In a generator's rope starter, two of these catches swing out from the reel and turn a steel cup on the crankshaft; 40,000 are needed a year. Each turns in an 8.2 mm bore, 13.6 mm deep, 20 mm from the reel's axis, in a 5.2 mm gap under a 0.9 mm drag plate whose 4.3 mm slot must swing it by a point 12 mm from its pivot; at rest it lies at right angles to the radius, inside the cup's 34.5 mm inner radius, and after 25 degrees it must reach through a window 9 mm high in the cup's 1.5 mm wall. A 400 N pull on the rope at 50 mm radius may fall on one catch; a rib on the reel can back its outer flank up to 10.5 mm from the pivot, and the reel's hub has an 11 mm radius.

Pin, arm and peg are wanted in one small, exact piece, so I die-cast it in zinc. It then needs only tumbling.

The arm is 5 mm thick and tapers from a 5.5 mm radius at the pivot to a 2.5 mm nose, 22 mm out. At rest the nose reaches 32.2 mm from the reel's axis and clears the cup. Swung by 25 degrees it reaches 37.9 mm, right through the wall. A short tail then meets the hub and stops the swing.

The 8 mm pin is 8 mm long and slightly tapered. A 4 mm peg, 2 mm high and 12 mm from the pivot, runs in the drag plate's slot.

The pull gives 20 Nm, or about 565 N at the nose, of which 485 N acts across the arm. With 11.5 mm overhanging the rib, the 8 x 5 mm section sees about 105 MPa.

The model, in OpenSCAD:

```openscad
// Pawl. Its nose (x) catches in the cup; its flank then bears on a rib of the reel, and its tail on the hub.

$fn = 96;

PAWL_L = 22;
PAWL_T = 5;
PAWL_PEG = 12;
PAWL_TAIL = [10, 152.5];
PAWL_PIN = 8;
PAWL_EYE = 5.5;
PAWL_NOSE = 2.5;

eps = 0.01;

// Round boss that narrows by the taper angle as it rises.
module drafted(r, h, taper) {
    cylinder(h = h, r1 = r, r2 = r - h * tan(taper));
}

// Two circles on x and their tangents.
module egg(r0, r1, apart, h, taper) {
    hull() {
        drafted(r0, h, taper);
        translate([apart, 0, 0]) drafted(r1, h, taper);
    }
}

module body() {
    egg(PAWL_EYE, PAWL_NOSE, PAWL_L, PAWL_T, taper = 2);
}

module tail() {
    rotate(PAWL_TAIL[1]) egg(5, 2.5, PAWL_TAIL[0], PAWL_T, taper = 2);
}

module pin() {
    translate([0, 0, eps])
        mirror([0, 0, 1])
            drafted(PAWL_PIN / 2, 8 + eps, taper = 1);
}

module peg() {
    translate([PAWL_PEG, 0, PAWL_T - eps])
        drafted(4 / 2, 2 + eps, taper = 2);
}

union() {
    body();
    tail();
    pin();
    peg();
}
```
